This body joins the arms, legs and canopy of a six-rotor crop sprayer. Datum: the centre, z = 0 on the arms' axes, x forward.
- Six hexagonal arms, 34 mm across flats, one flat up, at 30°, 90° and so on, starting at radius 54. M4 screws enter each from above at radii 76, 112 and 148. Thrust lifts each with 117 N at radius 703.5.
- Four leg sockets at z = -47, M4 at (±45, ±115), (±85, ±115), (±65, ±96), each pulling down with up to 150 N.
- Power board, 76 mm square with 10 x 11 mm cut off each corner, screws (±33, ±24), z = -36.
- Cover plate, M3 at (±31, ±53.5), z = 22.
- Canopy: M3 above each arm, radius 161, z = 26; rim at z = -33 on 3 mm foam.
- Main-lead grommets, 11 mm, (±9, 0); M12 sockets (-128, 28), (134, -32).
- Camera hood on the nose, x = 169: M3 at y = ±19, z = -14.
- Antenna socket in the canopy's wall, (-109, -123), z = 8, reaching 9 mm inward; it comes down with the canopy.
- Rubber plugs, three to an arm, pressed into the arms' windows in the floor against spray.

Spray and wash water get in. 5,000 a year.

The arms decide this part. Taking the innermost and outermost supports at radii of about 60 and 152 mm, 117 N at 703.5 mm presses on the outer one with 117 x 644 / 93 = 0.8 kN. I need stiff, deep seats in six directions, and at 5,000 a year one PA6-GF30 moulding gives them.

Our moulds' slides can't run out at 30° along an arm. So each arm lies between three saddles above and three below, set alternately along it, and each saddle faces a window. Two mould halves form everything but the holes in the outer wall, which are drilled.

Without its bosses the body is 69 mm deep. Outer wall and floor are about 2.5 mm thick, and thin ribs divide the space between the arms into cells with rounded corners. A hexagonal well, 102 mm across flats, holds the power board; two 6 mm drains empty it. A ledge 3.5 mm wide round the outside carries the canopy's foam. Bosses take brass inserts for legs, canopy and cover plate.

The model, in build123d:

```python
"""Centre body."""

import math
from build123d import *

CUT = Mode.SUBTRACT
SIDES = (1, -1)
DRAFT = 1
LEAST_DRAFT = 0.6
SHUT_DRAFT = 3
SHUT_LEAN = math.tan(math.radians(SHUT_DRAFT))  # where one half of a mould shuts on the other
M3_CLEAR = 3.4
M4_CLEAR = 4.5
ARM_Z = 460
ARM_ANGLES = (30, 90, 150, 210, 270, 330)
BODY_R, FACE_HALF, NOTCH = 170, 33, (57, 136)
BODY_FLOOR, BODY_LEDGE, BODY_TOP, BODY_WALL, LEDGE_W = -47, -35, 22, 2.5, 3.5
RIB_TOP, WELL_R, WELL_WALL, CHANNEL_HALF, CELL_CORNER, CELL_FILLET = 1.2, 51, 2, 22.4, 2, 1.2
ARM_BOLTS, ARM_BOSS_D, ARM_MOUTH_D, SEAT_HALF = (76, 112, 148), 9.5, 38, 18.9
UPPER_SADDLES, LOWER_SADDLES = [(66, 86), (102, 122), (138, 167)], [(53.6, 66), (86, 102), (122, 138)]
CANOPY_SCREW_R, CANOPY_SEAT = 161, 26
PLATE_POSTS = [(sx * 31, sy * 53.5) for sx in SIDES for sy in SIDES]
BOARD_POSTS, BOARD_Z = [(sx * 33, sy * 24) for sx in SIDES for sy in SIDES], -36
SOCKET_BOLTS = [(-20, -5), (20, -5), (0, -24)]
MAIN_HOLES, MAIN_HOLE_D, PANEL_HOLES, PANEL_HOLE_D = [(-9, 0), (9, 0)], 11, [(-128, 28), (134, -32)], 12.2  # for the main leads' grommets and two M12 panel sockets
DRAINS, DRAIN_D = [(s * 50, 0) for s in SIDES], 6  # wash water that runs in through the arms leaves the well here
ANTENNA_AT = 0.7
ANTENNA_Z = 8
CAMERA_Z = -14
CAMERA_SCREW_Y = 19
CANOPY_GAP = 1.4
CANOPY_WALL = 2
CANOPY_RIM = -33
HEX_AF = 34
HEX_R = 6
HEX_FROM = 54
LEAD_BORE = 27
SKID_Y = 235
SKID_Z = 13
LEG_X = 65
SPLAY = 16
LEG_SEAT = (ARM_Z + BODY_FLOOR - SKID_Z) / math.cos(math.radians(SPLAY))


def turn(point, degrees):
    c, s = math.cos(math.radians(degrees)), math.sin(math.radians(degrees))
    return point[0] * c - point[1] * s, point[0] * s + point[1] * c


def rect(x0, x1, y0, y1):
    return [(x0, y0), (x1, y0), (x1, y1), (x0, y1)]


def anticlockwise(points):
    return points if sum(a[0] * b[1] - b[0] * a[1] for a, b in zip(points, points[1:] + points[:1])) > 0 else points[::-1]


def grown(points, by):
    """An anticlockwise polygon with every side moved outward."""
    out = []
    for a, b, c in zip(points[-1:] + points[:-1], points, points[1:] + points[:1]):
        n, m = (Vector(q[1] - p[1], p[0] - q[0]).normalized() for p, q in ((a, b), (b, c)))
        shift = (n + m) * by / (1 + n.dot(m))
        out.append((b[0] + shift.X, b[1] + shift.Y))
    return out


def prism(outline, z0, z1, draft=0, r=0, on=Plane.XY):
    """An outline with corners of radius r, extruded from z0 to z1 and narrowing by the draft on the way."""
    way = 1 if z1 > z0 else -1
    with BuildPart() as part:
        with BuildSketch() as sketch:
            Polygon(*anticlockwise([(x, way * y) for x, y in outline]), align=None)
            if r:
                fillet(sketch.vertices(), r)
        extrude(amount=abs(z1 - z0), taper=draft)
    return on.location * Pos(0, 0, z0) * Rot(90 - 90 * way, 0, 0) * part.part.solid()


def pocket(outline, z0, z1, draft, r, floor_r):
    """Such a prism with the edges of its floor, at z1, rounded."""
    with BuildPart() as part:
        add(prism(outline, z0, z1, draft, r))
        fillet(part.edges().filter_by_position(Axis.Z, z1 - 0.01, z1 + 0.01), floor_r)
    return part.part.solid()


def box(x0, x1, y0, y1, z0, z1):
    return Solid.make_box(abs(x1 - x0), abs(y1 - y0), abs(z1 - z0), Plane((min(x0, x1), min(y0, y1), min(z0, z1))))


def rod(a, b, d, end_d=None):
    """A cylinder from a to b, or a cone that ends at end_d."""
    run = Vector(b) - Vector(a)
    base = Plane(Plane(origin=a, z_dir=run).location * Rot(0, 0, 25))
    return Solid.make_cone(d / 2, end_d / 2, run.length, base) if end_d and end_d != d else Solid.make_cylinder(d / 2, run.length, base)


def post(at, z0, z1, d, draft=0):
    """An upright boss or hole, d across at z0."""
    return rod((*at, z0), (*at, z1), d, d - 2 * abs(z1 - z0) * math.tan(math.radians(draft)))


def turned(profile, on=Plane.XY):
    """A profile of (diameter, height) revolved about the plane's normal."""
    with BuildPart() as part:
        with BuildSketch(Plane.XZ):
            Polygon(*anticlockwise([(d / 2, z) for d, z in profile]), align=None)
        revolve(axis=Axis.Z)
    return on.location * part.part.solid()


def drilled_hole(place, d, deep):
    """A blind hole of that full depth, with the drill's point; the place looks out of it."""
    return place * turned([(0, 1), (d, 1), (d, -deep), (0, -deep - 0.3 * d)])


def strip(line, wide):
    """The outline of a rib along a line of corners."""
    normals = [Vector(b[1] - a[1], a[0] - b[0]).normalized() for a, b in zip(line, line[1:])]
    mitres = [(n + m) * wide / 2 / (1 + n.dot(m)) for n, m in zip(normals[:1] + normals, normals + normals[-1:])]
    return anticlockwise([(x + s * m.X, y + s * m.Y) for s in SIDES for (x, y), m in list(zip(line, mitres))[::s]])


def hexagon(af):
    return [turn((af / math.sqrt(3), 0), 60 * k) for k in range(6)]


def hex_bar(x0, x1, grow=0, draft=0, sharp=False):
    """The inner arm's section along x, grown all round."""
    return prism([turn(p, 30) for p in hexagon(HEX_AF + 2 * grow)], x0, x1, draft, 0 if sharp else HEX_R + grow, Plane(origin=(0, 0, 0), x_dir=(0, 0, 1), z_dir=(1, 0, 0)))


def round_z(shapes, angles):
    return [Rot(0, 0, a) * s for a in angles for s in shapes]


def quartered(points):
    """The points of the first quadrant, and their three mirror images."""
    return [[(sx * x, sy * y) for x, y in points] for sx in SIDES for sy in SIDES]


def one(*shapes, less=()):
    """A finished piece from plain features."""
    with BuildPart() as part:
        add(list(shapes))
        if less:
            add(list(less), mode=CUT)
    return part.part


LEG_HEAD_Y = SKID_Y - LEG_SEAT * math.sin(math.radians(SPLAY))


def creases(part, degrees=5):
    """The edges of a solid at which its faces turn by more than that."""
    faces = {}
    for face in part.faces():
        for edge in face.edges():
            faces.setdefault(edge, []).append(face)
    return [e for e, f in faces.items() if len(f) == 2 and e.length > 0.01 and f[0].normal_at(e @ 0.5).get_angle(f[1].normal_at(e @ 0.5)) > degrees]


QUADRANT = [turn((BODY_R, -44), 30), turn((BODY_R, FACE_HALF), 30), NOTCH, (FACE_HALF, BODY_R)]
OUTLINE = QUADRANT + [(-x, y) for x, y in QUADRANT[::-1]] + [(-x, -y) for x, y in QUADRANT] + [(x, -y) for x, y in QUADRANT[::-1]]
WEB = [[(18, 86), (44, 86), (69, 58.5)], [(44, 86), (44, 124)], [(18, 124), (44, 124), (102, 97), (110, 83)], [(102, 97), (121, 115)], [(55, 74), (85, 127)],
       [(44, 104), (80, 82), (85, 70)], [(146, -2), (146, 64)], [(146, 26), (168, 26)]]
SOCKET_POSTS = [(sx * (LEG_X + x), sy * (round(LEG_HEAD_Y) + y)) for sx in SIDES for sy in SIDES for x, y in SOCKET_BOLTS]
INSERT_M3, INSERT_M4, WALL_HOLE_DEEP = (4, 6), (5, 8), 3.6
CANOPY_SCREWS = [turn((CANOPY_SCREW_R, 0), a) for a in ARM_ANGLES]


def antenna_place():
    """On the canopy's wall behind the arm at 270 degrees, looking out."""
    a, b = Vector(-NOTCH[0], -NOTCH[1], CANOPY_RIM), Vector(-QUADRANT[1][0], -QUADRANT[1][1], CANOPY_RIM)
    along = (b - a).normalized()
    rim = Plane(origin=a + (b - a) * ANTENNA_AT, x_dir=-along, z_dir=(-along.Y, along.X, 0)).offset(CANOPY_GAP + CANOPY_WALL)
    return rim.location * Rot(-DRAFT, 0, 0) * Pos(0, ANTENNA_Z - CANOPY_RIM, 0)


def leaning(a, b, by):
    """A saddle's ends, moved outward where they meet a saddle of the other side."""
    shared = {x for span in UPPER_SADDLES for x in span} & {x for span in LOWER_SADDLES for x in span}
    return a - by * (a in shared), b + by * (b in shared)


def saddle_cells(saddles, z_open, z_shut):
    """The cells on the back of each saddle; on the upper ones, ribs cross at the bolt's boss."""
    half, cells = CHANNEL_HALF - 1.8, []
    for span, x in zip(saddles, ARM_BOLTS):
        a, b = leaning(*span, -HEX_AF / 2 * SHUT_LEAN)
        cells += [rect(*run, s, s * half) for run in ((a + 2, x - 1), (x + 1, b - 2)) for s in SIDES] if z_open > 0 else [rect(a + 2, b - 2, -half, half)]
    bosses = [post((x, 0), 0, BODY_TOP + 2, ARM_BOSS_D + 1, 1.5) for x in ARM_BOLTS]
    with BuildPart() as part:
        add([prism(cell, z_open, z_shut, LEAST_DRAFT, CELL_CORNER) for cell in cells])
        add([hex_bar(WELL_R, BODY_R, 3, sharp=True), *bosses], mode=CUT)
        fillet([e for e in creases(part.part, 20) if abs((e @ 0.5).Z - z_open) > 0.01], CELL_FILLET)
    return part.part


def window(a, b, reach):
    """The outline of an arm's window where it comes out, at z = reach."""
    half = SEAT_HALF + CELL_FILLET + 0.1
    return grown(rect(*leaning(a, b, HEX_AF / 2 * SHUT_LEAN), -half, half), abs(reach) * math.tan(math.radians(LEAST_DRAFT)))


def window_core(a, b, reach):
    """A window with the arm's seat that faces it. Across the arm its ends lean, as the mould's halves shut on each other there."""
    (x0, _), _, (x1, mouth), _ = window(a, b, reach)
    waist, flat_z = mouth - abs(reach) * math.tan(math.radians(LEAST_DRAFT)), math.copysign(HEX_AF / 2 + 0.5, reach)
    (near0, near1), (far0, far1) = (leaning(a, b, s * abs(flat_z) * SHUT_LEAN) for s in SIDES)
    ends = prism([(x0, reach), (near0, flat_z), (far0, -flat_z), (far1, -flat_z), (near1, flat_z), (x1, reach)], -CHANNEL_HALF, CHANNEL_HALF, on=Plane.XZ)
    with BuildPart() as part:
        add(prism([(-waist, 0), (waist, 0), (mouth, reach), (-mouth, reach)], x0 - 1, x1 + 1, on=Plane.YZ) & ends)
        fillet([e for e in part.edges() if abs((e % 0.5).Z) > 0.9], CELL_FILLET)
        add(hex_bar(x0 - 1, x1 + 1, 0.12, sharp=True) & box(x0, x1, -SEAT_HALF, SEAT_HALF, -HEX_AF, HEX_AF) & ends)
    return part.part


def arm_ways(side):
    """The arm lies between upper and lower saddles, each facing a window, as the mould's slides cannot run at 30 degrees"""
    reach = BODY_TOP + 1 if side > 0 else BODY_FLOOR - 1
    faced, backed = (LOWER_SADDLES, UPPER_SADDLES)[::side]
    flare = abs(reach) * math.tan(math.radians(LEAST_DRAFT))
    ways = [window_core(a, b, reach) for a, b in faced]
    leads = [rod((WELL_R - 2, 0, 0), (HEX_FROM + 1, 0, 0), LEAD_BORE), prism(grown(rect(WELL_R - 2, HEX_FROM + 1, -LEAD_BORE / 2, LEAD_BORE / 2), flare), reach, 0, LEAST_DRAFT)]
    return ways + leads * (side > 0) + [saddle_cells(backed, reach, side * 9)]


def body_cells():
    """The well, and the cells between wall, ribs and arm channels, with round corners and floors."""
    top, floor = BODY_TOP + 1, BODY_FLOOR + BODY_WALL
    with BuildSketch() as plan:
        Polygon(*grown(OUTLINE, -2.6), align=None)
        Polygon(*hexagon(2 * (WELL_R + WELL_WALL) + 0.6), align=None, mode=CUT)
        for angle in ARM_ANGLES:
            Polygon(*strip([(0, 0), turn((BODY_R, 0), angle)], 2 * CHANNEL_HALF), align=None, mode=CUT)
        for rib in [image for line in WEB for image in quartered(line)]:
            Polygon(*strip(rib, RIB_TOP), align=None, mode=CUT)
    outlines = [[tuple(edge @ 0)[:2] for edge in face.outer_wire().order_edges()] for face in plan.faces()]
    return [pocket(outline, top, floor, LEAST_DRAFT, CELL_CORNER, CELL_FILLET) for outline in outlines + [hexagon(2 * WELL_R + 0.6)]]


def wall_holes():
    """For the arms, and for the camera's lead and screws."""
    mouths = [(Rot(0, 0, a) * Plane.YZ.offset(BODY_R).location, ARM_MOUTH_D) for a in ARM_ANGLES]
    return mouths + [(CAMERA_AT, 8)] + [(CAMERA_AT * Pos(s * CAMERA_SCREW_Y, 0, 0), M3_CLEAR) for s in SIDES]


def post_cores():
    return [post(p, BODY_FLOOR - 1, BODY_TOP - INSERT_M3[1] - 4.5, 6.6, LEAST_DRAFT) for p in PLATE_POSTS]


def body_holes():
    """Upright holes: for inserts, for the board's screws, for the leads' grommets and sockets, and the well's drains."""
    floor = BODY_FLOOR + BODY_WALL
    return ([post(p, BODY_FLOOR - 1, BODY_FLOOR + INSERT_M4[1] + 1.5, INSERT_M4[0]) for p in SOCKET_POSTS] + [post(p, BOARD_Z + 1, floor, 2.3) for p in BOARD_POSTS]
            + [post(p, CANOPY_SEAT + 1, CANOPY_SEAT - INSERT_M3[1] - 1, INSERT_M3[0]) for p in CANOPY_SCREWS]
            + [post(p, BODY_TOP + 1, BODY_TOP - INSERT_M3[1] - 2, INSERT_M3[0]) for p in PLATE_POSTS]
            + [post(p, BODY_FLOOR - 1, floor + 1, d) for holes, d in ((MAIN_HOLES, MAIN_HOLE_D), (PANEL_HOLES, PANEL_HOLE_D), (DRAINS, DRAIN_D)) for p in holes])


CAMERA_AT = Pos(QUADRANT[0][0], 0, BODY_LEDGE) * Rot(0, -LEAST_DRAFT, 0) * Plane.YZ.shift_origin((0, 0, CAMERA_Z - BODY_LEDGE)).location
drilled = True

floor = BODY_FLOOR + BODY_WALL
with BuildPart() as part:
    add([prism(OUTLINE, BODY_LEDGE, BODY_TOP, LEAST_DRAFT, 3), prism(OUTLINE, BODY_LEDGE, BODY_FLOOR, 3, 3),
         prism(grown(OUTLINE, LEDGE_W), BODY_LEDGE, BODY_LEDGE - BODY_WALL, 3, 3)])
    add(body_cells(), mode=CUT)
    add([post(p, floor - 1, floor + 9, 10, 2) for p in SOCKET_POSTS] + [post(p, floor - 1, BOARD_Z, 7, 2) for p in BOARD_POSTS]
        + [post(p, floor - 1, BODY_TOP, 10, LEAST_DRAFT) for p in PLATE_POSTS])
    for side in SIDES:
        add(round_z([one(*arm_ways(side))], ARM_ANGLES), mode=CUT)
    add([post(p, HEX_AF / 2 + 2, CANOPY_SEAT, 8.6, 2) for p in CANOPY_SCREWS])
    add(round_z([post((x, 0), BODY_TOP + 1, 0, M4_CLEAR) for x in ARM_BOLTS], ARM_ANGLES) + body_holes() + post_cores(), mode=CUT)
    add(antenna_place() * prism([(-5.5, -6), (5.5, -6), (6, 16), (-6, 16)], -8, -2), mode=CUT)  # the antenna's socket comes down into this notch with the canopy
    if drilled:
        add([drilled_hole(place, d, WALL_HOLE_DEEP) for place, d in wall_holes()], mode=CUT)

result = part.part
```
